Two of these hold the ends of a gear pin in a servo's glass-filled nylon parts, so 200,000 are needed a year.

- Pin: hardened steel, 2 mm h6, pushed in by hand at assembly, at one end blind. Its end lies about 1.7 mm behind the nylon's face.
- Load: up to 270 N sideways when the servo stalls. Keep the pressure on the nylon below 35 MPa.
- Nylon: a round boss 9.4 mm across and 2.5 mm deep at the thinner place. The seat has a 0.3 mm lead-in.
- Gear: turns on the pin and rests against this part, in grease. Its wheel, up to 15.6 mm wide, must stay at least 0.3 mm off the nylon.

A bare 2 mm pin would press on the nylon with 270 / (2 x 1.7) = 79 MPa. The bush spreads that load. At 7 mm across and 1.7 mm long it keeps 1.2 mm of full contact after its chamfer and the seat's lead-in: 270 / (7 x 1.2) = 32 MPa. The boss still has 1.2 mm of wall round it.

It is turned from brass C360, which cuts quickly and runs well against a greased steel gear. The outside is knurled to bite into the nylon.

A 4.5 mm nose stands 0.3 mm above the seat. The gear's hub runs on it, and the wheel stays clear of the plastic. The 2.01 mm bore lets the pin slide in by hand with little play. Its mouth is countersunk 0.3 mm, so the pin finds its way in where nobody can see it. The far edge has a 0.2 mm chamfer to start the press.

The part in CadQuery (millimetres):

```python
"""Pin bush. The nose, on which the gear bears, lies above z = 0. The knurl is drawn plain, at its mean diameter; its crests stand 0.1 higher."""

import cadquery as cq

BUSH_D, BUSH_L, BUSH_NOSE_D, BUSH_NOSE_H, BUSH_BORE_D = 7, 1.7, 4.5, 0.3, 2.01  # at stall the upper one bears 266 N, 32 MPa on the nylon
BEVEL = 0.2
LEAD_IN = 0.3

bush = (
    cq.Workplane("XY")
    .circle(BUSH_D / 2)
    .extrude(-BUSH_L)
    .faces("<Z")
    .edges()
    .chamfer(BEVEL)
    .faces(">Z")
    .workplane()
    .circle(BUSH_NOSE_D / 2)
    .extrude(BUSH_NOSE_H)
    .faces(">Z")
    .workplane()
    .cskHole(BUSH_BORE_D, BUSH_BORE_D + 2 * LEAD_IN, 90)
)

result = bush
```
